Rear half of a toy's tilting camera head; it carries the head's pivots. Datum: tilt axis (y), x to the rear, z up.
- Front half: meets it at x = 0, 31 mm wide, 48 mm high, corners 14 mm.
- Camera board: 1 mm thick, centred on (0, 0, -3), holes at y = ±10. Screws of 2.2 x 14 mm pass through to the front half, down to x = -6. Leads leave rearward.
- Bearings: 7.2 mm bore, from about y = 16.3 to 22.3 on both sides.
- Right end: a gear with a 5.35 mm bore slips under 17 N. From y = 23 outward come 2 mm of gear, a spring 4.8 mm long, a 9 mm washer and a 2.6 mm screw.
- Left end: fixed stops at y = -24, reaching 8.5 mm from the axis, end the travel at 20 degrees down and 25 up. Torque up to 0.03 N m.
- A motor lies behind, from x = 13, z = ±6.
- 50,000 a year.

I put both pivots whole on this half, so the joint doesn't split their running surface. They are 7 mm across, which leaves 0.2 mm in the bearings.

On the right the pivot steps down to 5.2 mm at y = 23, and the gear is pressed against that shoulder. The thin part is 6.8 mm long, the gear's 2 mm plus the spring's 4.8. The washer stops on its end, and so sets the spring's force without adjustment.

On the left an arm 3 mm thick and 2.5 mm wide works between the stops. At 0.03 N m its tip takes 30 / 8.5 = 3.5 N, about 4 MPa at the root.

The outside is a ball of 24 mm radius, cut flat at x = 8. Uncut, it would hit the motor; cut, it clears it by over 1 mm at full tilt.

It is moulded in ABS with 1.6 mm walls. Slides core both pivots, so they don't sink out of round. A 13 x 5 mm slot lets the leads out.

The part in build123d (millimetres):

```python
"""Head back."""

import math
from build123d import *

DRAFT = 0.75
RIB_DRAFT = 0.6
SMALL_CLEAR = 2.4
SMALL_BOSS = 4.6
LARGE_PILOT = 2.1
HEAD_R = 24
HEAD_W = 31
HEAD_BACK = 8
HEAD_WALL = 1.6
LENS_Z = -3
CAMERA_SCREW_Y = 10
CAMERA_BOARD = (25, 14, 1)
HEAD_EXIT = (-1.5, 15)
TRUNNION_D, TRUNNION_Y, SPIGOT_D = 7, 23, 5.2
SPRING_FITTED = 4.8
SPRING_SEAT = 2
STOP_ARM, STOP_THICK, STOP_W = 9, 3, 2.5
CUT, KEEP = Mode.SUBTRACT, Mode.INTERSECT


def slope(angle):
    return math.tan(math.radians(angle))


def post(d, root, tip, draft=DRAFT, mode=Mode.ADD):
    """A round boss or core pin along z: d across at its tip, wider toward its root."""
    wide = d / 2 + abs(tip - root) * slope(draft)
    with Locations((0, 0, (root + tip) / 2)):
        if draft:
            Cone(*((wide, d / 2) if root < tip else (d / 2, wide)), abs(tip - root), mode=mode)
        else:
            Cylinder(d / 2, abs(tip - root), mode=mode)


def pilot(d, mouth, floor):
    """A drafted hole for a thread-forming screw, d across half way down."""
    post(d - abs(floor - mouth) * slope(RIB_DRAFT), mouth, floor, RIB_DRAFT, CUT)
    post(d, mouth, mouth + math.copysign(0.3, floor - mouth), 45, CUT)


def rib(x, y, long, wide, root, tip, r=0, draft=RIB_DRAFT, mode=Mode.ADD):
    """A drafted rib, pad or pocket along z: long by wide at its tip, larger toward its root."""
    faces = []
    for z, grow in ((root, abs(tip - root) * slope(draft)), (tip, 0)):
        with BuildSketch(Plane(origin=(x, y, z))) as outline:
            RectangleRounded(long + 2 * grow, wide + 2 * grow, r + grow) if r else Rectangle(long + 2 * grow, wide + 2 * grow)
        faces.append(outline.sketch.face())
    loft(faces, ruled=True, mode=mode)


def turned(points, axis=Axis.Z, mode=Mode.ADD):
    """A body of revolution from (radius, place along the axis)."""
    plane = Plane.XZ if axis == Axis.Z else Plane.XY if axis == Axis.Y else Plane(origin=(0, 0, 0), x_dir=(0, 1, 0), z_dir=(0, 0, -1))
    with BuildSketch(plane) as profile:
        with BuildLine():
            Polyline(*points, close=True)
        make_face()
    revolve(profile.sketch, axis, mode=mode)


def outline(points):
    with BuildSketch() as shape:
        with BuildLine():
            Polyline(*points, close=True)
        make_face()
    return shape.sketch


def along_x(at):
    return Location(at, (0, 90, 0))


def outward(side, at=(0, 0, 0)):
    """z turned to point out of the left (-1) or right (1) side."""
    return Location(at, (-90 * side, 0, 0))


def head_body(depth, start, end):
    """The head is a ball about the tilt axis, flat at front and back."""
    r, half = HEAD_R - depth, HEAD_W / 2 - depth
    with BuildPart() as body:
        with BuildSketch(Plane.YZ) as profile:
            add(outline([(-half, 0), (half, 0), (half - r * slope(4), r), (r * slope(4) - half, r)]))
            fillet(profile.vertices().group_by(Axis.Y)[-1], 14 - depth)
        revolve(axis=Axis.Y)
        with Locations(((start + end) / 2, 0, 0)):
            Box(end - start, 60, 60, mode=KEEP)
    return body.part


def camera_screws(x=0):
    return [along_x((x, s * CAMERA_SCREW_Y, LENS_Z)) for s in (-1, 1)]


back, board, inner = HEAD_BACK - HEAD_WALL, CAMERA_BOARD[2] / 2, HEAD_W / 2 - HEAD_WALL + 0.2
end, r, left = TRUNNION_Y + SPRING_SEAT + SPRING_FITTED, TRUNNION_D / 2, TRUNNION_Y + STOP_W + 0.5
with BuildPart() as head:
    add(head_body(0, 0, HEAD_BACK))
    add(head_body(HEAD_WALL, -1, back), mode=CUT)
    turned([(0, inner), (r, inner), (r, TRUNNION_Y), (SPIGOT_D / 2, TRUNNION_Y), (SPIGOT_D / 2, end - 0.3), (SPIGOT_D / 2 - 0.3, end), (0, end)], Axis.Y)
    turned([(0, -inner), (r, -inner), (r, 0.3 - left), (r - 0.3, -left), (0, -left)], Axis.Y)
    with BuildPart(mode=Mode.PRIVATE) as arm:  # works between the two fixed stops
        rib(0, 0, STOP_THICK, STOP_W, 0, STOP_ARM)
    with Locations(along_x((0, -TRUNNION_Y - STOP_W / 2, 0))):
        add(arm.part)
    with Locations(outward(1)):
        pilot(LARGE_PILOT, end, inner + 1.6)
    with Locations(outward(-1)):
        post(3.4, left, inner + 1.6, mode=CUT)
    with Locations(*camera_screws()):
        post(SMALL_BOSS + 0.4, back + 0.5, board)
        post(SMALL_CLEAR, HEAD_BACK, board, mode=CUT)
    with BuildSketch(Plane.YZ.offset(back - 1)):
        with Locations(HEAD_EXIT):
            SlotOverall(13, 5)
    extrude(amount=4, mode=CUT)

result = head.part
```
